A laboratory safety cabinet rests on a stand with two sides. This part is the post of each side, between the floor runner and the cabinet.

The datum is on the runner's top face, midway across it and 150 mm from its rear end.
- Runner: steel tube 50 mm wide, edges rounded to 4 mm, with a 6 mm vent hole at the datum.
- Top: a steel plate 300 mm fore and aft, 50 mm across and 8 mm thick, centred over the datum. Its underside is at 582 mm.
- Inner side: a lid 296 mm wide, 582 mm high and 2 mm thick, its outer face 25 mm from the datum. The filter box is screwed to it.

Load per post, with 250 kg of cabinet and 200 kg on the work surface: 450 x 9.81 / 2 = 2.2 kN, taken 170 mm ahead of the datum.

The posts' centrelines are 1,250 mm apart, and knees need 1,000 mm between them. Surfaces are wiped with 70% ethanol. We need 600 a year.

The post has to fill a 300 x 50 mm footprint over 582 mm and leave its inner side open for a lid. A channel does that with two bends: a 300 mm web on the outside and two 50 mm flanges pointing inward. The lid's 296 mm fits between the flanges, so its seams face the filter box and the outside stays plain.

I use 2 mm DC01 steel, laser-cut, bent to a 2 mm inside radius, welded and powder-coated. It matches the lid's thickness, which suits the long welds between them. Strength doesn't decide it: the channel alone has about 790 mm² of section, so 2.2 kN gives 2.8 MPa in direct compression, and 2,200 x 170 / 58,000 mm³ = 6.4 MPa in bending.

The web stands over the runner's rounded edge, and the weld fills the groove there. The post breathes through the runner's 6 mm hole, so the channel needs no holes of its own.

The model, in FreeCAD:

```python
"""Upright."""

import FreeCAD as App
import Part
from FreeCAD import Vector

BASE = 795
STIFF = 2
TROUGH = 55
RUNNER_TOP = 150
TUBE_W = 50
UPRIGHT = 300
HEAD = 8
UPRIGHT_H = BASE - TROUGH - HEAD - RUNNER_TOP


def round_bends(shape, x, y, r):
    """Rounds the two upright edges at (-x, y) and (x, y)."""
    corners = [Vector(-x, y, UPRIGHT_H / 2), Vector(x, y, UPRIGHT_H / 2)]
    edges = [e for e in shape.Edges if any(e.CenterOfMass.distanceToPoint(c) < 0.01 for c in corners)]
    return shape.makeFillet(r, edges)


x, y = UPRIGHT / 2, TUBE_W / 2
outside = Part.makeBox(UPRIGHT, TUBE_W, UPRIGHT_H, Vector(-x, -y, 0))
inside = Part.makeBox(UPRIGHT - 2 * STIFF, TUBE_W - STIFF, UPRIGHT_H, Vector(-x + STIFF, -y, 0))
outside = round_bends(outside, x, y, 2 * STIFF)
inside = round_bends(inside, x - STIFF, y - STIFF, STIFF)

result = outside.cut(inside)
Part.show(result)
```
